We need the output shaft between a planetary gear and a driven wheel, 200 a year. Measure along the axis from the inner side of the inner bearing, positive toward the wheel.

- Planet carrier: its 18 mm socket runs from a closed end at -12 to -1.5 and has a flat 7 mm from the axis; it is bonded on.
- Two 6004 bearings (20 x 42 x 12): at 0 to 12 and 20 to 32.
- A seal's running sleeve, bore 20.02: from 32 to 42.
- Aluminium wheel hub, bore 20, with a keyway for a 6 mm key: from 42 to 63. A washer on its outer face is pulled in by an M8 screw.

Peak torque is 25 N m. The wheel's centre is at 33. It carries up to 670 N, and 180 N sideways at a radius of 80 mm. Grease inside, dust outside.

The wheel's load acts 7 mm outside the outer bearing's centre. With the side force, the bending moment there is 670 × 7 + 180 × 80 = 19 N m, or 24 MPa in a 20 mm shaft. Torsion is highest where the keyway lies over the M8 thread. Counting only a 13 mm ring round the 8 mm hole, 25 N m gives 68 MPa. Plain C45 takes both.

The shaft is turned from both ends, then the flat and the keyway are milled and the seats ground. Bearing seats are 20.01 for a light press. Beyond them it is 19.98, so sleeve and hub slide on.

A 25 mm collar fills the 8 mm between the bearings. The screw clamps hub, sleeve and outer bearing against it. For that the shaft ends at 62.5, half a millimetre inside the hub.

The part in CadQuery (millimetres):

```python
"""Wheel shaft. z runs toward the wheel from the shaft's gear end, which is at -12 in the brief; WHEEL_SHAFT_Y and WHEEL_KEY_Y count from the vehicle's middle plane."""

import cadquery as cq

WHEEL_SHAFT_Y = 175
WHEEL_KEY, WHEEL_KEY_Y, WHEEL_KEY_DEEP, WHEEL_FLAT, WHEEL_FLAT_L = (6, 18), 238.5, 3.5, 7, 11  # DIN 6885
EDGE = 0.5  # lead-in on turned edges
WHEEL_SHAFT = [(17.97, 12), (20.01, 24), (25, 32), (20.01, 44), (19.98, 74.5)]
PITCH = {3: 0.5, 4: 0.7, 5: 0.8, 6: 1, 8: 1.25, 10: 1.5}
CORE = {3: 2.5, 4: 3.3, 5: 4.2, 6: 5, 8: 6.8, 10: 8.5}


def pilot_depth(d, depth):
    """A blind thread is drilled three pitches deeper than it is tapped."""
    return depth + 3 * PITCH[d]


def lathe_line(steps):
    """Radius and height of each corner along turned steps; the corners that stand out are chamfered."""
    points, start = [], 0
    for k, (d, end) in enumerate(steps):
        before, after = [steps[j][0] if 0 <= j < len(steps) else d - 10 for j in (k - 1, k + 1)]
        c0, c1 = [min(EDGE, max(0, (d - other) / 2 - 0.2)) for other in (before, after)]
        points += [(d / 2 - c0, start), (d / 2, start + c0)] if c0 > 0.2 else [(d / 2, start)]
        points += [(d / 2, end - c1), (d / 2 - c1, end)] if c1 > 0.2 else [(d / 2, end)]
        start = end
    return points


def turned(points):
    return cq.Workplane("XZ").polyline(points).close().revolve(360, (0, 0, 0), (0, 1, 0))


def keyseat(key, z, floor):
    """A closed keyway at +y of a shaft along z."""
    return cq.Workplane("XZ", origin=(0, floor, z)).slot2D(key[1], key[0], 90).extrude(-2 * key[0])


def blind(d, depth, top):
    """A blind tapped hole down from top, with its pilot and drill point."""
    core, pilot = CORE[d], top - pilot_depth(d, depth)
    return turned([
        (0, top),
        (d / 2, top),
        (d / 2, top - depth),
        (core / 2, top - depth),
        (core / 2, pilot),
        (0, pilot - 0.3 * core),
    ])


length = WHEEL_SHAFT[-1][1]

# the planet carrier drives this flat
flat = cq.Workplane("XY", origin=(-10, WHEEL_FLAT, 0)).box(20, 12 - WHEEL_FLAT, WHEEL_FLAT_L, centered=False)

result = (
    turned([(0, 0), *lathe_line(WHEEL_SHAFT), (0, length)])
    .cut(flat)
    .cut(keyseat(WHEEL_KEY, WHEEL_KEY_Y - WHEEL_SHAFT_Y, 10 - WHEEL_KEY_DEEP))
    .cut(blind(8, 18, length))
)
```
